A robot's supply sockets sit on a flat plate that closes a window in the cast base. We need the seal between plate and casting: IP65, 0 to 45 °C, with some oil and grinding dust.

All positions are from the window's centre. The window is 76 × 32 mm with 7 mm corner radii. The plate is aluminium, 96 × 48 × 3 mm with 5 mm corners, and the milled face behind it is larger. Four M4 screws at x ±43, y ±19 draw the plate down until 0.8 mm is left between plate and casting. The seal must not show beyond the plate or hang into the window, where wires pass. It is renewed whenever the plate has been off. Yearly need: 400.

Two flat faces and a 0.8 mm gap call for a flat gasket. NBR stands oil and the temperature range. I take it as soft closed-cell sponge, 1.5 mm thick, which is squeezed by 0.7 mm, or 47%, in that gap.

I have it cut on a knife plotter, which needs no die for 400 pieces a year, and not by laser: most NBR sponge holds PVC, which gives off hydrogen chloride when burnt. The edges lie 0.5 mm back from plate and window: 95 × 47 mm with 4.5 mm corners outside, 77 × 33 mm with 7.5 mm corners inside. That gives a band 9 mm wide at the ends and 7 mm along the sides.

Sponge doesn't stop the screws. I ask the plate's designer for an M4 washer at each, 9 mm across and 0.8 mm thick, between plate and casting; the screw is tightened on it, and the gap stays 0.8 mm. The sponge's screw holes are 10 mm, to clear the washers. Each lies at the centre of its corner's 4.5 mm radius, so it opens the corner. Towards the window about 3.1 mm remains, and this is the part that keeps water from getting past a screw into the base.

A solid 1 mm sheet, cut flush with plate and window, would miss two needs. Solid rubber keeps its volume: at 0.8 mm an 8 mm band becomes 8 / 0.8 = 10 mm wide, and bulges about 1 mm beyond the plate and as much into the window. It is also too stiff for the plate. Even soft NBR pushes back with about 0.5 MPa at 20%, or 4 N per mm of a long side. Between screws 86 mm apart, half the plate (24 × 3 mm, 70 GPa) would bow 0.75 mm under that, far more than the 0.2 mm of squeeze. The middle of the long sides would be left almost loose, and IP65 would not be met.

Sponge gives way within its cells. At about 0.1 MPa its 7 mm band pushes with 0.7 N per mm, and bows the plate by only 0.75 × 0.7 / 4 = 0.13 mm. The middle of the long sides keeps 0.7 − 0.13 = 0.57 mm of squeeze, or 38%, where closed-cell sponge needs about 25% to keep out a water jet.

The model, in CadQuery, shows the sponge before it is squeezed.

```python
"""Connector gasket."""

import cadquery as cq

GASKET = 1.5  # closed-cell NBR sponge, squeezed to 0.8
GASKET_EDGE = 0.5  # back from plate and window
WASHER_HOLE = 10  # clears the M4 washers, 9 across, that keep the gap
BOX_WINDOW = (76, 32)
BOX_CORNER = 7
BOX_PLATE = (96, 48, 3)


def mirrored(*points):
    return [(x, side * y) for x, y in points for side in ((1, -1) if y else (1,))]


BOX_SCREWS = mirrored((-43, 19), (43, 19))

window = (
    cq.Workplane("XY")
    .rect(BOX_WINDOW[0] + 2 * GASKET_EDGE, BOX_WINDOW[1] + 2 * GASKET_EDGE)
    .extrude(GASKET)
    .edges("|Z")
    .fillet(BOX_CORNER + GASKET_EDGE)
)
washers = cq.Workplane("XY").pushPoints(BOX_SCREWS).circle(WASHER_HOLE / 2).extrude(GASKET)

gasket = (
    cq.Workplane("XY")
    .rect(BOX_PLATE[0] - 2 * GASKET_EDGE, BOX_PLATE[1] - 2 * GASKET_EDGE)
    .extrude(GASKET)
    .edges("|Z")
    .fillet(5 - GASKET_EDGE)
    .cut(window)
    .cut(washers)  # opens the corner
)

result = gasket
```
